Closes the underside of a welding positioner's head below the bearings, against dust and spatter.

- Datum: the spindle's axis; x to the right, y to the rear.
- The head's two walls are 8 mm thick, with outer faces at y = ±66 mm. Their undersides have M4 threads at x = −51 and +89 mm, y = ±62 mm.
- The head's right end is at x = +122 mm.
- A gearmotor hangs out of the head on the left; its flat side is at x = −63 mm.
- The turning spindle ends 8 mm above the walls' undersides. Long work and hoses pass through its 65 mm bore, which must stay open.
- No load but its own weight, at any tilt from 0 to 90 degrees.
- 600 a year.

With no load to carry, this is a flat 1.5 mm sheet of DC01, laser-cut and painted. It needs no folds, because it lies on the walls' edges.

It runs from x = −61 to +120 mm. That leaves 2 mm to the gearmotor, so the motor can be taken out with the cover in place, and 2 mm to the head's end. Its 132 mm width is flush with the walls.

The hole is 68 mm, 1.5 mm larger all round than the spindle's bore, so the sheet's edge stays out of the way of a tube or hose passing through. Four 4.5 mm holes take the M4 screws with enough play for a welded head. The corners are rounded by 2 mm for the hand.

The model, in CadQuery:

```python
"""Head cover. x = 0 lies 11 mm to the left of the spindle's axis; z = 0 is the walls' undersides."""

import cadquery as cq

CLEAR = {3: 3.4, 4: 4.5, 5: 5.5, 6: 6.6, 8: 9}
SHOULDER_X = 160  # half the head's length between its tilt bearings
TRUNNION_FLANGE = 7
SECTOR_T = 20
HEAD_RIGHT = SHOULDER_X - SECTOR_T - TRUNNION_FLANGE
HEAD_W = 132
HEAD_WALL = 8
SPINDLE_X = 11
COVER_T = 1.5
COVER_FROM = -50
COVER_HOLE = 68
COVER_SCREW_X = (-40, 100)

COVER_SCREWS_AT = [(x, side * (HEAD_W - HEAD_WALL) / 2) for x in COVER_SCREW_X for side in (-1, 1)]

cover = (
    cq.Workplane("XY")
    .moveTo((COVER_FROM + HEAD_RIGHT - 2) / 2, 0)
    .rect(HEAD_RIGHT - 2 - COVER_FROM, HEAD_W)
    .extrude(-COVER_T)
    .edges("|Z")
    .fillet(2)
    .faces(">Z")
    .workplane(origin=(0, 0, 0))
    .pushPoints([(SPINDLE_X, 0)])
    .hole(COVER_HOLE)
    .pushPoints(COVER_SCREWS_AT)
    .hole(CLEAR[4])
)

result = cover
```
